Two upright plates, front and rear, hang a 4.3 kg battery below the frame of a spraying drone. Datum: the middle of the plate's top row of screws.

- The frame member behind it has M3 threads at the datum and 70 mm to each side.
- Side rails end against the plate, with M3 threads 85 mm either side, 114 and 130 mm below. Their undersides, and the floor that closes the cradle, lie 137 mm below.
- A plastic battery guide lies on the inner face, held by 2.9 mm screws 85 mm either side, 36 and 86 mm below.
- The frame's beams leave 244 mm of width.
- A 3 g landing makes the battery weigh 127 N, shared by both plates.
- Light weight matters; spray and dust are normal.
- 1,200 a year.

Each plate carries about 64 N in its own plane, so thin sheet is enough. I choose 2 mm phenolic laminate, which is light, cheap and does not corrode, and rout the outline and every hole in one clamping. At this volume that needs no tool.

The plate is 178 mm wide, which puts 4 mm of material outside the rail and guide screws' centres. It is 152 mm high and ends flush with the rails, so the floor closes against a straight edge; a shallow recess breaks that edge in the middle.

Three windows remove about a third of the face. The four webs left between them total 70 mm, but the load comes in at the rails, 85 mm either side, so I count only the outer web and the outer top screw on each side, with 32 N each. The outer web is 13 mm wide, or 9.6 mm at the guide screws. Over 2 mm that is 19 mm², so 32 N gives 1.7 MPa. Each outer top screw bears with 5.3 MPa on the laminate. Both are low for this material. All holes are 3.4 mm.

CAD program (CadQuery, mm):

```python
"""Cradle plate, drawn upright with y up. The datum, the middle of the top row of screws, is at x = 0, y = 371."""

import cadquery as cq

CLEAR3 = 3.4
SIDES = (-1, 1)
ARM_Z = 371
BOX = 40
FRAME_LOW = ARM_Z - BOX / 2
HANGER_HOLES = (-70, 0, 70)
PLATE_T = 2
CRADLE_HALF = 89
CRADLE_LOW = 234
CRADLE_TOP = 386
RAIL_SCREWS = (7, 23)
CRADLE_WINDOWS = [(-57, 38, 276), (0, 32, 261), (57, 38, 276)]  # middle, width, sill
RAIL_X = CRADLE_HALF - 4
GUIDE_SCREWS = (285, 335)


def both_sides(half):
    """The corners of one side, and their mirror image in x."""
    return [*half, *[(-p[0], *p[1:]) for p in reversed(half) if p[0]]]


def oblong(width, depth, radius, x=0, y=0):
    """A rectangle with round corners."""
    return cq.Workplane("XY").center(x, y).rect(width, depth).extrude(PLATE_T).edges("|Z").fillet(radius)


GUIDE_SPOTS = [(s * RAIL_X, z) for s in SIDES for z in GUIDE_SCREWS]

rim = both_sides([(38, CRADLE_LOW + 9, 4), (47, CRADLE_LOW, 4), (CRADLE_HALF, CRADLE_LOW, 3), (CRADLE_HALF, CRADLE_TOP, 5)])
screws = [*((x, ARM_Z) for x in HANGER_HOLES), *((s * RAIL_X, CRADLE_LOW + z) for s in SIDES for z in RAIL_SCREWS), *GUIDE_SPOTS]

plate = cq.Workplane("XY").polyline([(x, y) for x, y, r in rim]).close().extrude(PLATE_T)
for x, y, r in rim:
    plate = plate.edges(cq.selectors.NearestToPointSelector((x, y, PLATE_T / 2))).fillet(r)

for x, w, sill in CRADLE_WINDOWS:
    plate = plate.cut(oblong(w, FRAME_LOW - sill, 6, x, (FRAME_LOW + sill) / 2))

result = plate.cut(cq.Workplane("XY").pushPoints(screws).circle(CLEAR3 / 2).extrude(PLATE_T))
```
